Inside a drone's outrunner motor, one piece must hold the wound stator and both bearings on the pod. From the pod's face, z = 0, the pod offers a recess 50.04 mm wide and 3 deep and four M6 threads on a 70 mm circle. The stator has a 90 mm bore from z = 31 to 61. A 42 x 12 mm bearing stands at z = 7 to 19 on a 2 mm wave washer, and a 47 x 14 mm one at z = 44 to 58 takes 467 N of thrust, either way. Peak torque is 40 N m. The shaft's 26 mm head turns at z = 4 to 7. A guard 2 mm thick with an 88.4 mm bore lies on the pod, leads rise 49 mm from the axis at the nearest, and the rotor's cap turns above z = 67, but for a boss round the shaft, 28 mm wide, that reaches down to z = 58. The screws must be reachable from above with the motor closed. Rain gets in; 960 are needed a year.

Both bearing seats and the stator's seat must share one axis, so the piece is turned, in 6061-T6, which also leads the stator's heat to the pod. The stator is bonded on: 40 N m at 45 mm radius over 8,480 mm2 is only 0.1 MPa in the adhesive.

The large bearing sits between a shoulder at z = 44 and a circlip groove at z = 58, so it takes thrust both ways. Its seat is drawn 0.02 mm tight, but at 47 mm aluminium outgrows the steel ring by 0.0005 mm per kelvin, so that grip is gone once both are some 40 K warmer. The outer ring is therefore pressed in with retaining compound, which keeps it from creeping round in the warm carrier; the thrust stays on the shoulder and the circlip. The small one rests on the wave washer above a lip with a 35 mm bore, which clears the shaft's head.

Four arc-shaped pockets are then milled from above, down to a 6 mm floor, with 5 mm spokes between them. They save weight and give the M6 screws and their key a straight way in. A 3.5 mm hole just above each floor drains the rain. The foot is stepped in to 88 mm for 2.4 mm of height, so that metal alone stands on the pod and the guard is trapped without carrying load.

The model, in CadQuery:

```python
"""Stator carrier."""

from math import asin, cos, degrees, radians, sin
import cadquery as cq

CLEAR = {3: 3.4, 4: 4.5, 5: 5.5, 6: 6.6, 8: 9, 12: 13}
STATOR_BORE = 90
STACK_Z = (31, 61)
PILOT_D, PILOT_L, NECK_D, SHOULDER_D, CARRIER_TOP = 50, 2, 88, 95, 62
MOUNT_CIRCLE, POCKET_R, POCKET_FLOOR, SPOKE = 70, (27, 42), 6, 5
LOW_BEARING, LOW_BEARING_Z, TOP_BEARING, TOP_BEARING_Z = (42, 12, 27), 7, (47, 14, 28.6), 44  # outside, width, inner ring
WAVE_H = 2
GROOVE_D = 49.5
GROOVE_W = 1.85
CARRIER_LIP = 35
GUARD_WALL = 2
NECK_H = GUARD_WALL + 0.4  # the carrier stands on metal alone; the guard lies under its shoulder in sealant
DRAIN_D = 3.5


def facing(point, normal):
    """A place whose z axis is the normal of the face there."""
    return cq.Plane(origin=point, normal=normal)


def polar(r, angle, centre=(0, 0)):
    return centre[0] + r * cos(radians(angle)), centre[1] + r * sin(radians(angle))


def turned(profile):
    """A solid of revolution about z from (radius, z) corners."""
    return cq.Workplane("XZ").polyline(profile).close().revolve(360, (0, 0, 0), (0, 1, 0))


MOUNT_SCREWS = [polar(MOUNT_CIRCLE / 2, 45 + 90 * k) for k in range(4)]
WAVE_Z, CIRCLIP_Z = LOW_BEARING_Z - WAVE_H, TOP_BEARING_Z + TOP_BEARING[1]
CARRIER_FOOT = [(PILOT_D / 2 - 0.5, -PILOT_L), (PILOT_D / 2, 0.5 - PILOT_L), (PILOT_D / 2, 0), (NECK_D / 2, 0), (NECK_D / 2, NECK_H), (SHOULDER_D / 2, NECK_H)]
CARRIER_SEAT = [(STATOR_BORE / 2 - 0.52, CARRIER_TOP), (STATOR_BORE / 2 - 0.02, CARRIER_TOP - 0.5), (STATOR_BORE / 2 - 0.02, STACK_Z[0]), (SHOULDER_D / 2, STACK_Z[0])]
TOP_SEAT = TOP_BEARING[0] / 2 - 0.01  # N7, tight when cold; in the warm carrier retaining compound holds the ring
CARRIER_DRAINS = [facing((*polar(SHOULDER_D / 2, 30 + 90 * k), POCKET_FLOOR + 2), (*polar(1, 30 + 90 * k), 0)) for k in range(4)]
CARRIER_BORE = [(TOP_SEAT + 0.5, CARRIER_TOP), (TOP_SEAT, CARRIER_TOP - 0.5), (TOP_SEAT, TOP_BEARING_Z), (LOW_BEARING[0] / 2 + 0.51, TOP_BEARING_Z),
                (LOW_BEARING[0] / 2 + 0.01, TOP_BEARING_Z - 0.5), (LOW_BEARING[0] / 2 + 0.01, WAVE_Z), (CARRIER_LIP / 2, WAVE_Z), (CARRIER_LIP / 2, -PILOT_L)]


def carrier_pocket():
    inner, outer = POCKET_R
    width, middle = outer - inner, sum(POCKET_R) / 2
    end = degrees(asin((SPOKE + width) / 2 / middle))
    return (
        cq.Workplane("XY", origin=(0, 0, POCKET_FLOOR))
        .moveTo(*polar(outer, end))
        .threePointArc(polar(outer, 45), polar(outer, 90 - end))
        .threePointArc(polar(width / 2, 180 - end, polar(middle, 90 - end)), polar(inner, 90 - end))
        .threePointArc(polar(inner, 45), polar(inner, end))
        .threePointArc(polar(width / 2, end - 90, polar(middle, end)), polar(outer, end))
        .close()
        .extrude(CARRIER_TOP)
    )


carrier = turned([*CARRIER_FOOT, *reversed(CARRIER_SEAT), *CARRIER_BORE])
carrier = carrier.cut(cq.Workplane("XY", origin=(0, 0, CIRCLIP_Z)).circle(GROOVE_D / 2).extrude(GROOVE_W))
pocket = carrier_pocket()
for k in range(4):
    carrier = carrier.cut(pocket.rotate((0, 0, 0), (0, 0, 1), 90 * k))
carrier = carrier.cut(cq.Workplane("XY").pushPoints(MOUNT_SCREWS).circle(CLEAR[6] / 2).extrude(POCKET_FLOOR))
for drain in CARRIER_DRAINS:
    carrier = carrier.cut(cq.Workplane(drain).circle(DRAIN_D / 2).extrude(-8))

result = carrier
```
